Background: a long machine has pale outer panels that stand proud of a dark sheet behind them. This one covers the front half of the left side.

What it meets (y from the machine's front, heights from the floor, depth inward from the outer skin):
- Front skirt: ends at y = 349, from 190 to 565 high.
- Next side panel: begins at y = 2176, from 190 to 275 high.
- Dark sheet: 15 deep. The gap at the bottom must be closed against dust and fingers.
- Edge strip: a separate piece, 2 thick, welded to the panel's back along the whole upper edge. It reaches from 2 to 14.5 deep, so it closes the gap at the top and backs that edge against knocks.
- Five round spacers, 16 in diameter, reach its back at (y, height) = (420, 232), (420, 520), (930, 520), (1300, 232) and (2110, 232). They are welded on, and nothing may show outside.

It must take knocks from trolleys. Volume: 200 a year.

The panel has to lead from a 565 mm high neighbour to a 275 mm high one. Its upper edge does so in one slant, from y = 977 to y = 1317, with both knees rounded to R80. The slant passes behind the spacer at (930, 520), so all five stand on solid sheet.

It is 2 mm DC01, laser cut and folded once. It runs from y = 351 to 2174 and leaves a 2 mm gap at each end.

The lower edge turns inward by 14.5 mm. That closes the gap down to 0.5 mm from the dark sheet, and it stiffens the long low part, which is only 85 mm high. The face has no holes, since the spacers are welded to its back and screwed from behind.

CAD program (CadQuery, mm):

```python
"""Left front panel."""

import cadquery as cq

SKIN = 2
INSET = 15  # the black sheets lie this far behind the white and blue ones
SKIRT_Z, SILL_Z = (190, 565), 275
FRONT_SPAN = (351, 2174)
KNEE_Y, KNEE_R = (977, 1317), 80  # the slant of the white side panels

FRONT_EDGE = [(FRONT_SPAN[1], SILL_Z), (KNEE_Y[1], SILL_Z), (KNEE_Y[0], SKIRT_Z[1]), (FRONT_SPAN[0], SKIRT_Z[1])]

ends = FRONT_SPAN
fold_top = SKIRT_Z[0] + 20
bend = 2 * SKIN  # outside radius of the fold

panel = (
    cq.Workplane("YZ")
    .polyline([(ends[0], fold_top), (ends[1], fold_top), *FRONT_EDGE])
    .close()
    .extrude(SKIN)
    .edges("|X")
    .edges(cq.selectors.BoxSelector((-1, KNEE_Y[0] - 1, SILL_Z - 1), (SKIN + 1, KNEE_Y[1] + 1, SKIRT_Z[1] + 1)))
    .fillet(KNEE_R)
)

# Section of a folded sheet
fold = (
    cq.Workplane("XZ", origin=(0, ends[0], 0))
    .moveTo(INSET - 0.5, SKIRT_Z[0])
    .lineTo(bend, SKIRT_Z[0])
    .tangentArcPoint((0, SKIRT_Z[0] + bend), relative=False)
    .lineTo(0, fold_top)
    .lineTo(SKIN, fold_top)
    .lineTo(SKIN, SKIRT_Z[0] + bend)
    .tangentArcPoint((bend, SKIRT_Z[0] + SKIN), relative=False)
    .lineTo(INSET - 0.5, SKIRT_Z[0] + SKIN)
    .close()
    .extrude(ends[0] - ends[1])
)

result = panel.union(fold)
```
